Design the upper half of a 600 V outdoor clamp that joins two parallel wires at 90 °C; 200,000 a year. Datum: inner face on the bolt axis, z up, x along the wires, which lie at y ±13 mm.

- Two copper blades, 2 × 34 mm, at x ±10; backs 5.5 high, with a hump to 7.5 from y −3.5 to 5.5. A rubber rim round each, 1.9 high, needs a 1.2 gap.
- An M8 bolt pulls 5.6 kN through a 21.5 washer. The jaw must tilt 14° each way about x.
- The lower jaw, 33 × 41, rises from z −23 to −9. Its 11.8 sleeve stands 17.1 above its face. Its guide throats are 2.5 wide, beyond x ±14.7.
- A spacer carries the jaw at z −18, y −23 to −25.
- End caps slide in from above at either end: flange 1.65 × 20.2 at x ±18.4, down to z −24. Their bodies, 17 wide, stick out endwise, down to z −23; a bar on top, 22.5 long across the wire, rests at z 2.6.
- The main enters sideways from +y.

The jaw must insulate, press on two blades and tilt under a flat washer. Flame-retardant glass-filled nylon, injection moulded, does this in one piece.

The roof's ridge is an arc of 20 mm radius on which the washer rocks, and the bolt's slot is 17.6 × 8.7 mm, long in the direction of tilt. Under the crest, 5.5 mm of solid nylon lie over the humps. Four notches core the roof and leave 3 mm over the blades' backs.

Two ribs 2.2 mm wide and 25.5 mm long run in the 2.5 mm throats and stop twisting. The socket for the sleeve is 8.5 mm deep; at full closing the sleeve enters 8.1 mm. The blade slots widen by 1.2 mm all round at the mouth for the rubber rims.

In front, a skirt reaches down 18 mm to the spacer. At the rear only a 7 mm lip remains, so the main can be laid in. The cap grooves open upward and taper with the pull, so the mould needs no slides.

The part in CadQuery (millimetres):

```python
"""Upper jaw."""

import cadquery as cq
from math import cos, radians, tan

DRAFT, GUIDE_DRAFT, SKIRT_DRAFT = 1.0, 0.6, 1.5
WALL, CORNER_R = 3.2, 0.8
CHANNEL_Y = 13.0
BLADE_X, BLADE_T, BLADE_L = 10.0, 2.0, 34.0
BACK_H, BACK_L, BLADE_END_H = 5.5, 27.0, 4.3
HUMP_H, HUMP_Y, HUMP_FLANK = 7.5, (-3.5, 5.5), 1.5  # off centre, so that a blade seats only one way round
MOUTH_GAP, MOUTH_H = 1.2, 2.8  # the slot's mouth, all round each blade
UPPER_L, UPPER_W, UPPER_H, DECK_H = 41.0, 51.0, 13.0, 2.6
RIDGE_R, ROOF_SLOPE, EAVE_H, EAVE_Y = 20.0, 28.0, 4.9, 22.4
GABLE = [(19.2, DECK_H), (14.7, 5.6), (12.6, UPPER_H)]  # x, z
NOTCH_X, NOTCH_Y, NOTCH_H, NOTCH_SIZE = 9.0, 7.5, 8.5, 12.0
ROOM_L, ROOM_W = 33.4, 45.6  # takes the lower jaw
SKIRT_H = 18.0
LOOP_H = 25.4  # the loops keep a lip on both sides of their groove
POST_Y, POST_H, POST_TIP, LIP_H = 6.0, 16.0, 21.0, 7.0
RIB_X, RIB_W, RIB_H = 15.0, 2.2, 25.5  # guide ribs
BAY_L, SOCKET_W, SOCKET_H, BAY_Y = 12.4, 19.6, 8.5, (12.0, 19.5)
SLOT_W, SLOT_L = 8.7, 17.6  # lets the jaw rock on the bolt
CAP_H = 25.2
CAP_W = 17.0
CAP_DROP, SEAT_X = 10.4, 18.4  # the cap's axis under the jaw's face; the middle of its flange
FLANGE_RIM = 1.6
FLANGE_FOOT = 1.0
GROOVE_T = 1.8
BAR_L = 22.5
SEAT_PLAY, SEAT_BACK, SEAT_L, SEAT_TOP = 0.4, 16.2, 10.0, 5.0


def lean(height, angle=DRAFT):
    return height * tan(radians(angle))


def mirrored(half):
    """A whole outline from its right half."""
    return half + [(-u, v) for u, v in reversed(half) if u]


def rounded(length, width, radius):
    return cq.Sketch().rect(length, width).vertices().fillet(radius)


def pocket(length, width, mouth, floor):
    """A drafted pocket with round inside corners, from z = mouth to z = floor."""
    return (
        cq.Workplane("XY", origin=(0, 0, mouth))
        .rect(length, width)
        .extrude(floor - mouth, taper=DRAFT)
        .edges()
        .filter(lambda edge: abs(edge.Center().z - mouth) > 0.1)
        .fillet(CORNER_R)
    )


def bays(span, apex):
    """Coring before and behind the bolt, up to one wall under a jaw's sloping back."""
    above = (
        cq.Workplane("XY", origin=(0, 0, apex))
        .transformed(rotate=(-ROOF_SLOPE, 0, 0))
        .workplane(offset=-WALL)
        .rect(2 * UPPER_W, 2 * UPPER_W)
        .extrude(UPPER_W)
    )
    return (
        cq.Workplane("XY", origin=(0, sum(span) / 2, 0))
        .rect(BAY_L, span[1] - span[0])
        .extrude(apex, taper=DRAFT)
        .cut(above)
        .edges("not <Z")
        .fillet(CORNER_R)
        .mirror("XZ", union=True)
    )


def blade_back():
    near, far = HUMP_Y
    end = [(BLADE_L / 2, 0), (BLADE_L / 2, BLADE_END_H), (BACK_L / 2, BACK_H)]
    hump = [(far + HUMP_FLANK, BACK_H), (far, HUMP_H), (near, HUMP_H), (near - HUMP_FLANK, BACK_H)]
    return end + hump + mirrored(end)[3:]


def blade_slots():
    """Each has a wider mouth, which the seal's rim plugs."""
    mouth = (
        cq.Workplane("XY", origin=(BLADE_X, 0, 0))
        .placeSketch(rounded(BLADE_T + 2 * MOUTH_GAP, BLADE_L + 2 * MOUTH_GAP, MOUTH_GAP))
        .extrude(MOUTH_H, taper=DRAFT)
    )
    return (
        cq.Workplane("YZ", origin=(BLADE_X, 0, 0))
        .polyline(blade_back())
        .close()
        .extrude(BLADE_T / 2, both=True)
        .union(mouth)
        .mirror("YZ", union=True)
    )


def cap_seat(x, length, rim, foot):
    return (
        cq.Workplane("XY", origin=(x, CHANNEL_Y, SEAT_TOP))
        .rect(length, CAP_W + 2 * (rim + SEAT_PLAY))
        .extrude(-(SEAT_TOP + CAP_DROP + CAP_H / 2 + foot), taper=GUIDE_DRAFT)
        .faces("<Z")
        .edges("|X")
        .fillet(CAP_W / 2 + rim - SEAT_PLAY)
    )


def cap_seats():
    """Four U-shaped openings, each with a groove for a cap's flange, open at the top."""
    return (
        cap_seat(SEAT_BACK + SEAT_L / 2, SEAT_L, 0, 0)
        .union(cap_seat(SEAT_X, GROOVE_T, FLANGE_RIM, FLANGE_FOOT))
        .mirror("XZ", union=True)
        .mirror("YZ", union=True)
    )


apex = UPPER_H + RIDGE_R * (1 / cos(radians(ROOF_SLOPE)) - 1)

# Roof: the washer rocks on its ridge
ledge = [(EAVE_Y, EAVE_H), (lean(apex - EAVE_H, 90 - ROOF_SLOPE), EAVE_H)]
gable = cq.Workplane("XZ").polyline(mirrored(GABLE + [(0, apex)])).close().extrude(UPPER_W, both=True)
notch = pocket(NOTCH_SIZE, NOTCH_SIZE, UPPER_H, NOTCH_H).val()
notches = (
    cq.Workplane("XY")
    .rarray(2 * NOTCH_X + NOTCH_SIZE, 2 * NOTCH_Y + NOTCH_SIZE, 2, 2)
    .eachpoint(lambda loc: notch.moved(loc))
)
# beds for the caps' bars
beds = (
    cq.Workplane("XY", origin=(0, 0, DECK_H + EAVE_H))
    .rarray(2 * SEAT_X - GROOVE_T + SEAT_L, 2 * CHANNEL_Y, 2, 2)
    .rect(SEAT_L + 2 * lean(EAVE_H), BAR_L + SEAT_PLAY + 2 * lean(EAVE_H))
    .extrude(-EAVE_H, taper=DRAFT)
)
jaw = (
    cq.Workplane("YZ")
    .polyline(mirrored([(UPPER_W / 2, DECK_H), *ledge, (0, apex)]))
    .close()
    .extrude(UPPER_L / 2, both=True)
    .edges(">Z")
    .fillet(RIDGE_R)
    .intersect(gable)
    .cut(notches)
    .cut(beds)
)

# Skirt, end plates and rear lip; the main is laid in under the lip
side = (
    cq.Workplane("YZ")
    .moveTo(-UPPER_W / 2, -SKIRT_H)
    .threePointArc((-CHANNEL_Y, -LOOP_H), (-RIB_W, -POST_TIP))
    .lineTo(RIB_W, -POST_TIP)
    .lineTo(RIB_W, -POST_H)
    .lineTo(POST_Y, -POST_H)
    .lineTo(POST_Y, -LIP_H)
    .lineTo(UPPER_W, -LIP_H)
    .lineTo(UPPER_W, UPPER_H)
    .lineTo(-UPPER_W / 2, UPPER_H)
    .close()
    .extrude(UPPER_L, both=True)
)
skirt = (
    cq.Workplane("XY", origin=(0, 0, DECK_H))
    .placeSketch(rounded(UPPER_L, UPPER_W, 1.5 * CORNER_R))
    .extrude(-DECK_H - LOOP_H - 1, taper=SKIRT_DRAFT)
    .intersect(side)
)
room_h = LOOP_H + 1
room_lean = 2 * lean(room_h, GUIDE_DRAFT)
room_foot = cq.Workplane("XY", origin=(0, 0, -room_h))
room = room_foot.rect(ROOM_L + room_lean, ROOM_W + room_lean).extrude(room_h, taper=GUIDE_DRAFT)
passage = room_foot.rect(ROOM_L + room_lean, 2 * UPPER_W).extrude(room_h - SKIRT_H, taper=GUIDE_DRAFT)
jaw = jaw.union(skirt).cut(room).cut(passage).cut(cap_seats())

# Guide ribs
ribs = (
    cq.Workplane("XY")
    .rarray(RIB_X + SEAT_X, 1, 2, 1)
    .rect(SEAT_X - RIB_X, RIB_W)
    .extrude(-RIB_H, taper=GUIDE_DRAFT)
)
jaw = jaw.union(ribs)

# Socket for the sleeve, and the bolt's slot
slot_lean = 2 * lean(UPPER_H - SOCKET_H)
bolt_slot = (
    cq.Workplane("XY", origin=(0, 0, SOCKET_H))
    .slot2D(SLOT_L - slot_lean, SLOT_W - slot_lean, 90)
    .workplane(offset=UPPER_H - SOCKET_H)
    .slot2D(SLOT_L, SLOT_W, 90)
    .loft(ruled=True)
)
jaw = jaw.cut(pocket(BAY_L, SOCKET_W, 0, SOCKET_H)).cut(bolt_slot)

# Coring and blade slots
jaw = jaw.cut(bays(BAY_Y, apex)).cut(blade_slots())

result = jaw
```
